Two battery leads end in lugs on a robot's power board, at up to 54.6 V and 100 A continuous. If a lug turns on its screw it can touch the other one. A shroud must prevent that and cover the live metal.

Measured on the board from its centre line and lower edge:
- Terminals: M5 screws 9.5 mm to each side, 12 mm up; heads 8.5 mm across. They are tightened with the shroud on.
- Each lug and its 9 mm lead need a room 15 mm wide and 14 mm high, open downward past the edge.
- Board: 1.6 mm thick, with one free M3 fixing on the centre line, 28.5 mm up.
- The nearest fuse pins are 28.5 mm from the centre line.

The robot runs, so the shroud is shaken constantly. Sixty a year.

Insulation, thin walls and 60 pieces a year point to printed PA12.

Each lug lies in a roofed channel of its own, 15 mm wide and 14 mm high. The channel's sides stop the lug from turning, and 4 mm of nylon stands between the two. The outer walls and the roof are 2 mm, which makes the block 38 mm wide, clear of the fuses. It reaches 12 mm past the board's edge, so the leads are covered where they come in.

A 9.5 mm hole in the roof over each terminal lets the M5 head and its key through but not a finger.

There is only one screw, on a 4 mm tab behind the channels. Two lips therefore hook over the board's lower edge with 0.3 mm of play. They keep the shroud from swinging round the screw when a lead pulls sideways.

The part in CadQuery (millimetres):

```python
"""Terminal shroud. Stands on the power board at z = 0. Each battery lug lies in a roofed channel of its own, which keeps it from turning; two lips hook over the board's lower edge, which lies at y = -80, with y upward and x = 0 on the centre line"""

import cadquery as cq

CLEARANCE = {2: 2.4, 3: 3.4, 4: 4.5, 5: 5.5, 6: 6.6, 8: 8.8}
COUNTERBORE = {3: 6.5, 4: 7.6, 5: 9.5, 6: 11}
POWER_BOARD = (190, (-80, 70), 1.6)
POWER_POSTS = [(0, -51.5), (-26.25, 36.5), (26.25, 36.5)]
BATTERY_POSTS = ([(9.5, -68)], 4.435, 1.85)  # M5
LUG_ROOM, SHROUD_WALL, SHROUD_Y, SHROUD_TAB = (15, 14), 2, (-92, -58), 4  # width and height of each battery lug's channel

((x, y),), (wide, high), (mouth, back), edge = BATTERY_POSTS[0], LUG_ROOM, SHROUD_Y, POWER_BOARD[1][0]
half = x + wide / 2 + SHROUD_WALL
post_x, post_y = POWER_POSTS[0]

body = (
    cq.Workplane("XY", origin=(0, (mouth + back) / 2, 0))
    .rect(2 * half, back - mouth)
    .extrude(high + SHROUD_WALL)
    .edges("|Z")
    .fillet(1)
)
lips = (
    cq.Workplane("XY", origin=(0, 0, -2))
    .pushPoints([(s * (half - SHROUD_WALL / 2), edge - (0.3 + 6) / 2) for s in (-1, 1)])
    .rect(SHROUD_WALL, 6 - 0.3)
    .extrude(2)
)
tab = (
    cq.Workplane("XY", origin=(post_x, (post_y + back) / 2, 0))
    .slot2D(post_y - back + 7, 7, 90)
    .extrude(SHROUD_TAB)
)
channels = (
    cq.Workplane("XY")
    .pushPoints([(s * x, (mouth + back - SHROUD_WALL) / 2) for s in (-1, 1)])
    .rect(wide, back - SHROUD_WALL - mouth)
    .extrude(high)
)
lug_holes = (
    cq.Workplane("XY", origin=(0, 0, high))
    .pushPoints([(s * x, y) for s in (-1, 1)])
    .circle(COUNTERBORE[5] / 2)
    .extrude(SHROUD_WALL)
)
post_hole = cq.Workplane("XY", origin=(post_x, post_y, 0)).circle(CLEARANCE[3] / 2).extrude(SHROUD_TAB)

result = body.union(lips).union(tab).cut(channels).cut(lug_holes).cut(post_hole)
```
